A navigation scanner on top of a driverless truck's pole must be set level, and this part carries it above the pole's fixed top plate, which is 136 mm square with four M6 threads on a 116 mm square. The scanner weighs 0.8 kg, has a base 106 mm square with 20 mm corner radii, and takes four M5 screws from below on a 70 mm square about the same centre. It works indoors, shaken by floor joints, about 2.4 m up; 300 are needed a year.

I let the part stand off on four long M6 screws, gripped between each screw's head and a nut below it, so tilt is set at the corners and then locked. The screws are turned in pairs, as one alone would twist the plate. One turn of both screws on a side moves that side 1 mm over 116 mm, about half a degree, which is fine enough to level by hand.

A flat plate does the job. It is 136 mm square to match the plate below, which leaves 10 mm from each screw's axis to the edge. The 6.6 mm holes give the M6 screws the play they need when the plate tilts. The inner four are 5.5 mm for the scanner's screws. The corner screws stand clear of the scanner's rounded base, so a spanner reaches them with it in place.

The plate is laser-cut from 5 mm stainless steel and left bare. Paint under the heads and nuts would creep and let the setting drift.

The model, in CadQuery:

```python
"""Levelling plate."""

import cadquery as cq

CLEAR = {3: 3.4, 4: 4.5, 5: 5.5, 6: 6.6, 8: 9, 10: 11, 12: 13.5, 16: 17.5}  # ISO 273 medium
LEVEL_W = 136
LEVEL_T = 5
LEVEL_SCREWS = 116
LIDAR_SCREWS = 70

plate = (
    cq.Workplane("XY")
    .box(LEVEL_W, LEVEL_W, LEVEL_T, centered=(True, True, False))
    .edges("|Z")
    .fillet(8)
    .faces(">Z")
    .workplane(origin=(0, 0, LEVEL_T))
    .rarray(LEVEL_SCREWS, LEVEL_SCREWS, 2, 2)
    .hole(CLEAR[6])
    .faces(">Z")
    .workplane(origin=(0, 0, LEVEL_T))
    .rarray(LIDAR_SCREWS, LIDAR_SCREWS, 2, 2)
    .hole(CLEAR[5])
)

result = plate
```
